- Drives the first gear stage of a robot's turning column, straight from a servo motor that stands shaft down.
- Datum: the motor's flange face, distances measured down the shaft.
- Shaft: 35 mm, from a 43 mm shoulder at 4 to its end at 79; key 10 wide, standing 3 proud; M10 thread in the end, for a 44 mm washer.
- Mating wheel: 102 teeth, module 2.5, 20°, spur, 160 mm from the shaft's axis, between 53 and 78.
- The motor must lift out with the pinion on it, through a 114.3 mm bore.
- Torque 23.9 N·m rated, 72 peak, reversing; 2,600 rpm at full swing speed.
- Runs in grease, sealed from dust.
- 200 needed a year.

Centre distance and wheel fix the tooth count: 2 × 160 / 2.5 − 102 = 26. The pitch circle is 65 and the tip 70, which passes the 114.3 bore easily.

Peak tooth force is 72 / 0.0325 = 2.2 kN. Over the wheel's 25 mm face that gives about 100 MPa at the root (2,200 / (25 × 2.5 × 0.35)). The pitch line runs at nearly 9 m/s and reverses all day, so the teeth are hobbed in 16MnCr5, case-hardened and ground, with 0.1 mm of backlash allowance.

The toothed part is 28 long and overlaps the wheel at both ends, so small height errors cost no contact. A 55 mm hub runs back to the shaft's shoulder. The bore ends 1 mm beyond the shaft, so the end washer clamps the pinion and not the shaft. The keyway runs right through and leaves about 8 mm of metal under the teeth.

CAD program (FreeCAD, mm):

```python
"""Pinion."""

import math

import FreeCAD as App
import Part
from FreeCAD import Vector


def polar(radius, degrees):
    return radius * math.cos(math.radians(degrees)), radius * math.sin(math.radians(degrees))


LEAD_IN = 0.8  # chamfer on seats, pilots and shaft ends
NOSE = 0.4  # radius in the corners of turned shoulders
UP = Vector(0, 0, 1)

TURRET_MOTOR_SHAFT = 35
TURRET_MOTOR_SHAFT_LENGTH = 79
TURRET_MOTOR_KEY = (10, 3)  # width, height above the shaft

MODULE = 2.5
PINION_TEETH = 26
BACKLASH = 0.1
SHAFT_SHOULDER = -4  # where a motor's shaft steps up
PINION_Z = (-TURRET_MOTOR_SHAFT_LENGTH - 1, -52)
KEYWAY_TO = TURRET_MOTOR_SHAFT / 2 + TURRET_MOTOR_KEY[1] + 0.3


def turned():
    """Half the section of the pinion, with a lead-in on each outer corner and a radius in the inner one."""
    bore, tip, hub = TURRET_MOTOR_SHAFT / 2, MODULE * (PINION_TEETH + 2) / 2, 55 / 2
    bottom, step = PINION_Z
    top = SHAFT_SHOULDER
    points = [
        (hub, step + NOSE),
        (hub, top - LEAD_IN),
        (hub - LEAD_IN, top),
        (bore + LEAD_IN, top),
        (bore, top - LEAD_IN),
        (bore, bottom + LEAD_IN),
        (bore + LEAD_IN, bottom),
        (tip - LEAD_IN, bottom),
        (tip, bottom + LEAD_IN),
        (tip, step - LEAD_IN),
        (tip - LEAD_IN, step),
        (hub + NOSE, step),
    ]
    points = [Vector(r, 0, z) for r, z in points]
    inset = NOSE * (1 - math.sqrt(0.5))
    corner = Part.Arc(points[-1], Vector(hub + inset, 0, step + inset), points[0]).toShape()
    return Part.Face(Part.Wire([*Part.makePolygon(points).Edges, corner]))


def tooth_gap(teeth):
    """One gap between involute teeth of 20 degrees, next to a tooth that lies on +x."""
    pitch = MODULE * teeth / 2
    base, root, tip = pitch * math.cos(math.radians(20)), pitch - 1.25 * MODULE, pitch + 1.2 * MODULE

    def involute(radius):
        angle = math.acos(min(base / radius, 1))
        return math.tan(angle) - angle

    radii = [max(base, root) + (tip - max(base, root)) * k / 5 for k in range(6)]
    halves = [math.degrees((math.pi * MODULE / 2 + BACKLASH) / (2 * pitch) + involute(r) - involute(pitch)) for r in radii]
    flanks = [[Vector(*polar(r, 180 / teeth + side * half), 0) for r, half in zip(radii, halves)] for side in (-1, 1)]
    feet = [Vector(*polar(root, 180 / teeth + side * halves[0]), 0) for side in (-1, 1)] if base > root else []
    floor = Part.makePolygon([flanks[0][0], *feet, flanks[1][0]]).Edges
    curves = []
    for flank in flanks:
        curve = Part.BSplineCurve()
        curve.interpolate(flank)
        curves.append(curve.toShape())
    outside = Part.LineSegment(flanks[1][-1], flanks[0][-1]).toShape()
    return Part.Face(Part.Wire([*floor, curves[1], outside, curves[0]]))


width = TURRET_MOTOR_KEY[0]

# the seam of the turned faces lies in a tooth gap, above the keyway
pinion = turned().revolve(Vector(0, 0, 0), UP, 360).rotated(Vector(0, 0, 0), UP, 180 / PINION_TEETH)

gap = tooth_gap(PINION_TEETH).translated(UP * PINION_Z[0]).extrude(UP * (PINION_Z[1] - PINION_Z[0]))
pinion = pinion.cut([gap.rotated(Vector(0, 0, 0), UP, 360 * k / PINION_TEETH) for k in range(PINION_TEETH)])

keyway = Part.makeBox(KEYWAY_TO, width, -PINION_Z[0], Vector(0, -width / 2, PINION_Z[0]))  # DIN 6885 keyway
pinion = pinion.cut(keyway)

result = pinion
Part.show(result)
```
